This part carries a farm jack's load up a 51 × 22 mm bar of I-section, whose web is 10 mm thick and 34 mm wide between the flanges. Datum is where its climbing pin crosses the bar's axis; x points to the load, z up, y to the rear.

The 13.7 mm pin runs along y; its 5 × 50 mm cross pin rests at y 28.5, with a spring behind. The handle turns on a 13 mm shank at x −38, z 40, its cheeks 37.4 mm apart. A second runner, 40 mm wide and reaching x 34.5, slides below; its pin moves from z −83 to −33. A latch turns at x 27.5, z 19 on a 13.6 mm journal, y 46.5 to 51, under an M8 screw. A 13.5 mm spring stands at y 27.5, its top at z 79, and two cam blades slide behind y 20, 13 to 16 mm either side of centre.

It lifts 19.6 kN at x 77, z −55, and lands on the base at z −126. Outdoor use; 20,000 a year.

So many interfaces on one body call for a casting. Ductile iron, sand cast with one core, gives nose, sleeve, leg and pin bracket in one piece, with 1.5° of draft on the outer faces.

The load tips the runner with 19.6 × 77 = 1.51 kN·m. A sleeve above the pin and a foot at the end of a long leg bear on opposite edges of the bar. Over the 210 mm height that is 7.2 kN at each with the load at rest, and about 11 kN while the lever lifts it. The leg passes outside the second runner.

The nose is a T: a 36 mm wide top on a 9 mm rib. At its root it sees 19.6 × 30.5 = 598 N·m, about 75 MPa at the rib's lower edge. Its top has three crests and a raised lip, so the load does not slide off.

Each stroke bends the leg where it leaves the sleeve, so a rib behind it runs from the nose up to the latch's post. The upper part of the reversing spring sits in a closed pocket. The way is broached only where the bar's edges run, with 0.7 mm of play a side. The bores are drilled afterwards.

The model, in CadQuery:

```python
"""Large runner."""

from math import copysign, radians, sin, tan
import cadquery as cq

CAM_GAUGE = (3, 2.5)
DRAFT, RIM_R, ROOT_R, CAST_GAP, PLAY = 1.5, 1.5, 2, 1, 0.7
SLOPE = tan(radians(DRAFT))
BAR_W = 51
BAR_T = 22
WALL_X, WAY_X, WAY_Y = -35, BAR_W / 2 + PLAY, BAR_T / 2 + PLAY
CORE_X, CORE_Y, WAY_LAND = WAY_X - 1, WAY_Y - 1, 15.5  # the cored way is broached where the bar's flanges run
PIN_BORE, BOSS_R, BOSS_IN, BOSS_OUT = 14, 12.5, 6.5, 28.5
ARCH_X, ARCH_Y = 18, 58.5
BRACKET_X, BRACKET_Y, BRACKET_LEG_TOP = 24.5, 65.5, -4.5
LARGE_FACE, LARGE_TOP, LARGE_BOTTOM, FOOT_TOP, FOOT_BOTTOM = 18, 84, -16, -115.5, -126
LEG_X, LEG_BACK, LEG_RAMP = 27, 46.5, (-7.5, -19)
LEG_FACE, LEG_WEB = 28.5, 36.5
SLEEVE = [(WALL_X, LARGE_BOTTOM, 3), (LEG_BACK, LARGE_BOTTOM, 3), (LEG_BACK, 5, 60), (35, LARGE_TOP, 3), (-41, LARGE_TOP, 3), (WALL_X, 71, 10)]
LEG = [(22, 0, 3), (22, -17, 3), (LEG_X, -22, 8), (LEG_X, -111, 5), (22.5, -117, 3), (22.5, FOOT_BOTTOM, 3), (43.5, FOOT_BOTTOM, 3),
       (43.5, -80, 5), (LEG_BACK, -72, 5), (LEG_BACK, 0, 3)]
LEG_RIB_Y, LEG_RIB_FLAT, LEG_RIB_ENDS = 42, (-45, -22), (-70, 12)  # its crest, and its two ramps, which keep clear of both cross pins
LEG_RIB = [(19, LARGE_TOP, 3), (19, -14, 8), (LEG_X, -27, 20), *LEG[3:-1], *SLEEVE[2:4]]
LARGE_WINDOW = (-20, 20, -3, 69, 6)
LARGE_BRACKET = (-13, 13)  # underside and top
PIVOT, PIVOT_BOSS = (-38, 40), 24
PIVOT_HOLE = 13.2
CRESTS, CREST_X, CREST_PITCH, CREST_Z, TROUGH_Z = 3, 77, 25, -54, -59.5
WAVES = [(CREST_X + k * CREST_PITCH / 2, TROUGH_Z if k % 2 else CREST_Z, 11) for k in range(-1, 2 * CRESTS)]
NOSE = [(38, -39, 3), (46, -39, 3), (46, TROUGH_Z, 16), *WAVES, (150.5, -47.5, 3), (154.5, -55.5, 4), (145, -63.5, 5), (38, -67, 3)]
NOSE_RIB = [(38, -117.5, 3), (67, -107.5, 10), (120, -105, 75), (146, -61, 2), (38, -61, 3)]
RIB_FACE, RIB_ROOT, NOSE_HOLE, NOSE_HOLE_AT = 4.5, 3, 13, (105, -85)
POCKET_W, POCKET_MOUTH, POCKET_TOP, HOUSING_BOTTOM, HOUSING_Y = 15, 51, 79, 10.5, 39.5
POST, POST_D, POST_Y, POST_STOCK, SPIGOT_D, SPIGOT_Y = (27.5, 19), 19, 46.5, 2, 13.6, 51.1
LATCH_SCREW, TAP_DEPTH, TAP_DRILL, TAP_DRILL_DEPTH = 8, 17, 6.8, 20
SMALL_FACE = 20
CAM_SPRING_L = 35
CAM_TRAVEL = 26
TAB_TOP = POCKET_TOP - CAM_SPRING_L


def side(y):
    """The plane at y, drawn on in x and z; it faces -y."""
    return cq.Workplane("XZ", origin=(0, y, 0))


def outline(sketch, corners, inset=0):
    """A closed line around corners (x, y, radius) that run anticlockwise. An inset keeps the centres of the round corners."""
    points = [cq.Vector(*c[:2]) for c in corners]
    for i, point in enumerate(points):
        radius = sum(corners[i][2:])
        arc = [point]
        if radius:
            back = (points[i - 1] - point).normalized()
            ahead = (points[(i + 1) % len(points)] - point).normalized()
            bisector = (back + ahead).normalized()
            half = back.getAngle(ahead) / 2
            reach = radius / tan(half)
            centre = point + bisector * (radius / sin(half))
            scale = 1 - copysign(inset, ahead.cross(back).z) / radius
            arc = [centre + (p - centre) * scale for p in (point + back * reach, centre - bisector * radius, point + ahead * reach)]
        start = arc[0]
        sketch = sketch.lineTo(start.x, start.y) if i else sketch.moveTo(start.x, start.y)
        if radius:
            sketch = sketch.threePointArc(arc[1], arc[2])
    return sketch.close()


def patch(x0, x1, z0, z1, radius=0):
    return [(x0, z0, radius), (x1, z0, radius), (x1, z1, radius), (x0, z1, radius)]


def both_sides(right):
    """The corners of the right half, and their mirror images."""
    return right + [(-x, *rest) for x, *rest in right[::-1]]


def drafted(corners, y0, y1, rim=RIM_R):
    """A cast or forged feature: a shape in x and z that rises from y0 to y1, with draft and a round rim."""
    base = outline(side(y0), corners)
    feature = outline(base.workplane(offset=y0 - y1), corners, abs(y1 - y0) * SLOPE).loft(ruled=True)
    if rim:
        feature = feature.faces(">Y" if y1 > y0 else "<Y").edges().fillet(rim)
    return feature


def drafted_disc(at, diameter, y0, y1):
    """A round boss that rises from y0 to y1, with draft and a round rim."""
    height = abs(y1 - y0)
    cone = cq.Solid.makeCone(diameter / 2, diameter / 2 - height * SLOPE, height, cq.Vector(at[0], y0, at[1]), cq.Vector(0, y1 - y0, 0))
    return cq.Workplane(obj=cone).faces(">Y" if y1 > y0 else "<Y").edges().fillet(RIM_R)


def rod(at, diameter, y0, y1):
    """A plain cylinder from y0 to y1."""
    return side(y0).center(*at).circle(diameter / 2).extrude(y0 - y1)


def upright(corners, z0, z1):
    """A section in x and y that runs from z0 to z1."""
    return outline(cq.Workplane("XY", origin=(0, 0, z0)), corners).extrude(z1 - z0)


def trimmed(part, origin, normal):
    """The part without all that lies beyond a plane."""
    return part.cut(cq.Workplane(cq.Plane(origin, (1, 0, 0), normal)).rect(400, 400).extrude(200))


def pin_bracket(low, top):
    # Boss and arch guide a climbing pin. Its cross pin lies 2 clear over both legs, which keeps the bevel on top
    high, crown = BRACKET_LEG_TOP, top - 0.5
    right = [(BRACKET_X, low, 3), (BRACKET_X, high, 3), (BOSS_R, high, RIM_R), (BOSS_R, crown, 10)]
    bracket = (
        drafted(patch(-BRACKET_X - 3, BRACKET_X + 3, low - 3, crown + 3, 3), CORE_Y, SMALL_FACE, 0)  # the wall that it stands on
        .union(drafted(both_sides(right), SMALL_FACE, BRACKET_Y, 0))
        .union(drafted(patch(-BOSS_R, BOSS_R, low, crown, 10), CORE_Y, BOSS_IN))
    )
    roots = [e for wall in bracket.faces("|Y").vals() for root in wall.innerWires() for e in root.Edges()]
    bracket = bracket.newObject(roots).fillet(ROOT_R)
    bracket = trimmed(bracket, (0, 0, top), (0, SLOPE, 1))
    # round shoulders, and the opening, with a way for the cam bar on each side of the boss
    shoulders = upright(patch(-BAR_W, BAR_W, BOSS_OUT, BRACKET_Y + 1), -BRACKET_X, BRACKET_X).cut(
        upright(patch(-BRACKET_X, BRACKET_X, 0, BRACKET_Y, 14), -BRACKET_X, BRACKET_X)
    )
    opening = both_sides([(BOSS_R, BOSS_OUT), (BOSS_R, SMALL_FACE), (ARCH_X, SMALL_FACE), (ARCH_X, ARCH_Y, 5)])
    return bracket.cut(shoulders).cut(upright(opening, -BRACKET_X, BRACKET_X))


def leg_rib():
    # Each stroke bends the leg where it leaves the sleeve, so a rib behind it runs from the nose up to the latch's post
    (low, high), (foot, head) = LEG_RIB_FLAT, LEG_RIB_ENDS
    ramps = (
        cq.Workplane("YZ")
        .polyline([(0, foot), (LEG_FACE - ROOT_R, foot), (LEG_RIB_Y, low), (LEG_RIB_Y, high), (LARGE_FACE - ROOT_R, head), (0, head)])
        .close()
        .extrude(LEG_BACK + 1)
    )
    return drafted(LEG_RIB, 0, LEG_RIB_Y).intersect(ramps)


def large_runner_casting():
    runner = trimmed(
        drafted(LEG, 0, -LEG_FACE), (0, -LARGE_FACE, LEG_RAMP[0]), (0, LEG_RAMP[1] - LEG_RAMP[0], LEG_FACE - LARGE_FACE)
    )
    runner = (
        runner.union(drafted(SLEEVE, 0, -LARGE_FACE))
        .union(drafted(NOSE[::-1], 0, -LARGE_FACE))
        .union(drafted_disc(PIVOT, PIVOT_BOSS, 0, -LARGE_FACE))
        .union(drafted(NOSE_RIB, 0, -RIB_FACE))
    )
    runner = runner.edges().filter(lambda e: abs(e.Center().y + RIB_FACE) < 0.01).fillet(RIB_ROOT)
    runner = runner.mirror("XZ", union=True).union(leg_rib())
    for y in (-SMALL_FACE - CAST_GAP, SMALL_FACE + CAST_GAP):  # room for the small runner
        runner = runner.cut(drafted(patch(0, LEG_WEB, FOOT_TOP, LARGE_BOTTOM, 4), 0, y, ROOT_R))
    runner = (
        runner.cut(upright(patch(-CORE_X, CORE_X, -CORE_Y, CORE_Y, ROOT_R), FOOT_BOTTOM, LARGE_TOP))
        .cut(drafted(patch(*LARGE_WINDOW), -LARGE_FACE, 0, 0))
        .union(pin_bracket(*LARGE_BRACKET))
    )
    # The face that the cam bar runs on, the latch's post, and the spring's housing: a trough that leads into a closed pocket
    runner = (
        runner.union(drafted(patch(-ARCH_X - 2, ARCH_X + 2, 0, LARGE_TOP - 3, 3), WAY_Y, SMALL_FACE, 0))
        .union(drafted_disc(POST, POST_D, LARGE_FACE, SPIGOT_Y + POST_STOCK))
        .union(drafted(patch(-BOSS_R, BOSS_R, HOUSING_BOTTOM, LARGE_TOP - 0.5, 4), WAY_Y, HOUSING_Y, 3))
    )
    for y, top in ((SMALL_FACE + POCKET_W, POCKET_TOP), (ARCH_Y, POCKET_MOUTH)):
        runner = runner.cut(upright(patch(-POCKET_W / 2, POCKET_W / 2, SMALL_FACE, y, 2), TAB_TOP - CAM_GAUGE[0] - CAM_TRAVEL, top))
    return runner


runner = large_runner_casting()
for x0, x1 in ((WAY_LAND, WAY_X), (-WAY_X, -WAY_LAND)):  # the broached way
    runner = runner.cut(upright(patch(x0, x1, -WAY_Y, WAY_Y, ROOT_R), FOOT_BOTTOM, LARGE_TOP))
for at, d in ((PIVOT, PIVOT_HOLE), (NOSE_HOLE_AT, NOSE_HOLE)):
    runner = runner.cut(rod(at, d, BRACKET_Y, -BRACKET_Y))
runner = runner.cut(rod((0, 0), PIN_BORE, BRACKET_Y, 0))
# spigot for the latch, tapped M8
runner = (
    runner.cut(rod(POST, POST_D, POST_Y, POST_Y + POST_D))
    .union(rod(POST, SPIGOT_D, SPIGOT_Y, POST_Y))
    .cut(rod(POST, LATCH_SCREW, SPIGOT_Y, SPIGOT_Y - TAP_DEPTH))
    .cut(rod(POST, TAP_DRILL, SPIGOT_Y, SPIGOT_Y - TAP_DRILL_DEPTH))
)

result = runner
```
